- Four of these go into each robot arm, 800 a year. Two hold a cable conduit's clamps away from the lower arm; two carry a cable bracket over the turret.
- The faces to be joined are parallel and 105 mm apart.
- One M10 × 130 screw passes through clamp or bracket and this part into the casting.
- The clamp's foot is 30 mm across.
- At the clamps, a 4 mm dowel, 10 mm from the screw's axis, sets the heading. The casting's dowel stands 6 mm proud. At the clamp end a 16 mm long dowel must be held here, with 6 mm left proud. Both lie on the same side.
- Side pull from the conduit: about 100 N, an estimate, 41 mm beyond the clamp's foot.
- Visible, indoors.

A spacer with a screw through it needs square ends, a clear hole and something to stop it turning. I cut it from 30 mm bright S235 bar, the same width as the clamp's foot, face it to 105 mm and paint it.

The 11 mm hole is drilled from both ends, since it is nearly ten diameters long. Each end has a 4 mm reamed hole, 12 mm deep and 10 mm off the axis. It leaves 2.5 mm of steel toward the screw and 3 mm outside. With a hole at both ends the post can go in either way up, and the same piece serves under the bracket, where the dowels are left out.

The pull bends the foot with 100 × 0.146 = 15 N m, which is under 6 MPa in the post. The tightened screw keeps the joint closed.

CAD program (CadQuery, mm):

```python
"""Conduit post."""

import math
import cadquery as cq

CLEARANCE = {3: 3.4, 4: 4.5, 5: 5.5, 6: 6.6, 8: 9, 10: 11, 12: 13.5, 16: 17.5, 20: 22}
POST = (30, 105)
POST_SCREW = (10, 130)
CLAMP_DOWEL, CLAMP_DOWEL_AT, CLAMP_DOWEL_PROUD = (4, 16), (10, 0), 6  # a dowel in each joint sets the clamp's heading and keeps it


def clamp_dowel():
    """The drilled hole for a clamp dowel, which goes up from the post's foot."""
    x, y = CLAMP_DOWEL_AT
    r = CLAMP_DOWEL[0] / 2
    depth = CLAMP_DOWEL[1] - CLAMP_DOWEL_PROUD + 2
    return (
        cq.Workplane("XZ")
        .polyline([(0, 0), (r, 0), (r, depth), (0, depth + r * math.tan(math.radians(31)))])
        .close()
        .revolve(360, (0, 0), (0, 1))
        .translate((x, y, 0))
    )


post = (
    cq.Workplane("XY")
    .circle(POST[0] / 2)
    .extrude(POST[1])
    .faces("<Z or >Z")
    .edges()
    .chamfer(0.5)
    .faces(">Z")
    .workplane()
    .hole(CLEARANCE[POST_SCREW[0]])
)

dowel = clamp_dowel()
result = post.cut(dowel).cut(dowel.mirror("XY").translate((0, 0, POST[1])))
```
